A laser distance sensor has to look across a conveyor belt and meet the waist of passing carriers, which lies between 6 and 20 mm above the belt. The mounting is the outer face of a 20 mm slotted rail that takes M5 screws; from its slot's centre line, the belt's surface is 68 mm higher. The sensor is 32 mm wide, 11 high and 20 deep, weighs 25 g, and has two M3 threads in its underside, 25.4 mm apart and 3 mm behind its front face. Its beam leaves at mid-height, square to the rail. Hands may knock it with some 10 N. Two are needed a year.

The beam must meet the waist, with room for error both ways. A ledge 72 mm above the slot puts it at 72 + 5.5 = 77.5 mm, which is 9.5 mm above the belt and 3.5 mm above the waist's lower end.

One strip of 3 mm 5052, laser-cut and folded once, makes the upright and the ledge. The ledge reaches 22 mm out and has two 3.4 mm holes, 15 mm from the rail's face, so the sensor is screwed on from below. The strip is 36 mm wide, a little more than the sensor.

One M5 screw holds it, so it can be slid along the rail and squared by eye. A 10 N knock at the ledge gives 10 × 72 / 46 = 16 MPa across the screw hole. The free corners are rounded to 2 mm and the piece is tumbled, because hands come near it.

CAD program (CadQuery, mm):

```python
"""Long sensor bracket. The origin is its bolt, on the rail's face, with x up and z out from the rail; the sensor lies on the ledge, at x = LONG_STRIP."""

import cadquery as cq

CLEAR = {3: 3.4, 4: 4.5, 5: 5.5, 6: 6.6, 8: 8.4}  # ISO 273 clearance holes
STAND = 20
LASER_HOLES = 25.4
LONG_STRIP, LEDGE_W, LEDGE_T, LEDGE_L, LEDGE_HOLES = 72, 36, 3, 22, 15  # the sensor lies on the folded ledge, with its beam on the carriers' waists

half, bend = LEDGE_W / 2, LONG_STRIP - 2 * LEDGE_T

# The strip's side profile, with the ledge folded up at an inside radius of LEDGE_T
part = (
    cq.Workplane("XZ")
    .moveTo(-STAND / 2, 0)
    .lineTo(bend, 0)
    .tangentArcPoint((2 * LEDGE_T, 2 * LEDGE_T), relative=True)
    .lineTo(LONG_STRIP, LEDGE_L)
    .lineTo(LONG_STRIP - LEDGE_T, LEDGE_L)
    .lineTo(LONG_STRIP - LEDGE_T, 2 * LEDGE_T)
    .tangentArcPoint((-LEDGE_T, -LEDGE_T), relative=True)
    .lineTo(-STAND / 2, LEDGE_T)
    .close()
    .extrude(half, both=True)
)

# Round the corners at both ends of the strip
part = part.edges("(|Z and <X) or (|X and >Z)").fillet(2)

# Bolt hole
part = part.copyWorkplane(cq.Workplane("XY")).circle(CLEAR[5] / 2).cutBlind(LEDGE_T)

# Sensor holes through the ledge
part = (
    part.copyWorkplane(cq.Workplane("YZ", origin=(LONG_STRIP, 0, 0)))
    .pushPoints([(s * LASER_HOLES / 2, LEDGE_HOLES) for s in (-1, 1)])
    .circle(CLEAR[3] / 2)
    .cutBlind(-LEDGE_T)
)

result = part
```
